Where a drone's arm wires enter the frame, they pass through a metal tube with a 32 mm bore and could chafe on its end. A support is needed inside the bore, within 8 mm of that end.

Requirements:

- Hold the bundle in the middle of the bore: two 12 AWG silicone wires, each about 4.5 mm, and three thin 26 AWG wires; on two arms also a 1.4 mm coaxial cable.
- Go on after the harness has been drawn through. The harness arrives with its plugs fitted, and they are larger than the bundle.
- Stay in place under rotor vibration and when the arm is folded.
- No tools, and no fixing holes in the tube.
- Wet air, 0 to 40 °C.
- 60,000 a year, six on each aircraft.

The plugs rule out a closed ring, so this is a rubber disc slit from its hole to its rim. It opens round the finished harness and is then pressed into the bore.

The disc is 33 mm across for a bore of 32. Pressing it in shortens its rim by about 3 mm, which holds the slit shut, and the disc grips both tube and wires. No other fixing is needed.

The 8.5 mm hole is slightly smaller than the two power wires side by side. The rubber gives way round them and the thin wires fill the gaps.

EPDM stands up to water and weather. At 4 mm thick the disc stays square in the bore and fits the 8 mm allowed. Its shape is flat with straight edges, so it is cut from sheet on a steel-rule die, which is far cheaper than a mould. The slit is a single cut of no width, made by one rule: for a slot, even one 0.8 mm wide, the strip between two rules is too narrow to cut cleanly out of 4 mm rubber. The program draws the cut as a hairline of 0.02 mm, because a solid cannot show one without width. The rubber takes up the whole 3 mm at the rim, about 3% of its length, and still goes in by hand.

The part in OpenSCAD (millimetres):

```openscad
// Root grommet.

$fn = 96;

tube_d = 38;
tube_wall = 1;
root_bore = 32;
eps = 0.01;

grommet_t = 4;
grommet_hole = 8.5;
grommet_slit = 0.02;  // a hairline that stands for a single cut by one rule of the die
grommet_d = [root_bore + 1, tube_d - 2 * tube_wall + 1];

// opens at its slit to go round the finished harness, and closes as it is pressed in
module grommet(d) {
    translate([0, 0, -grommet_t / 2])
        linear_extrude(grommet_t)
            difference() {
                circle(d = d);
                circle(d = grommet_hole);
                translate([0, -grommet_slit / 2])
                    square([d / 2 + eps, grommet_slit]);
            }
}

grommet(grommet_d[0]);
```
